This plate closes the top, and a second one the bottom, of a splash-tight connector box behind a robot.

Requirements:
- The box's front and sides are one folded steel channel, 3 mm thick. Inside it is 628 mm wide, with 3 mm radii in its two front corners.
- Measured from the inside of the front wall, the channel's sides end at 314 mm. A flat frame lies across them there.
- The plate must finish flush with the channel's upper or lower edge, and the joint must be tight all round.
- It carries no load but its share of the box's stiffness.
- 3,000 a year.

A plate laid over the channel would stand proud of its edge, so this one drops inside. It is 627 mm wide and 313.5 mm deep, which leaves a 0.5 mm gap at the front and at each side. Folding varies the channel's inside width by about 0.5 mm either way, so with a gap of only 0.1 mm the plate would be 0.3 mm too wide for the narrowest channel. The seam is up to about 0.75 mm open at each side, and is welded with filler wire to close it.

Its two front corners are rounded to 3 mm to follow the folds. The rear corners stay square and end level with the channel's sides, where the frame meets them.

S235 of 3 mm matches the channel, so both edges melt alike when they are welded. With no bends or holes, each plate is a single laser cut.

The model, in CadQuery:

```python
"""Cabinet end. x and y are measured from the robot's upright first axis: the inside of the box's front wall lies at y = 363,
and the box's middle at x = -20. The plate's underside is z = 0."""

import cadquery as cq

NECK_Y = 360
CABINET_T = 3
CABINET_X = (-337, 297)
CABINET_DEPTH = 320
WELD_GAP = 0.5  # folding varies the channel's inside width by about 0.5 either way

CABINET_BACK = NECK_Y + CABINET_DEPTH


def make_cabinet_end():
    inset, rim = CABINET_T + WELD_GAP, CABINET_BACK - CABINET_T
    x0, x1 = CABINET_X[0] + inset, CABINET_X[1] - inset
    y0 = NECK_Y + inset
    return (
        cq.Workplane("XY")
        .box(x1 - x0, rim - y0, CABINET_T, centered=False)
        .translate((x0, y0, 0))
        .edges("|Z and <Y")
        .fillet(CABINET_T)
    )


result = make_cabinet_end()
```
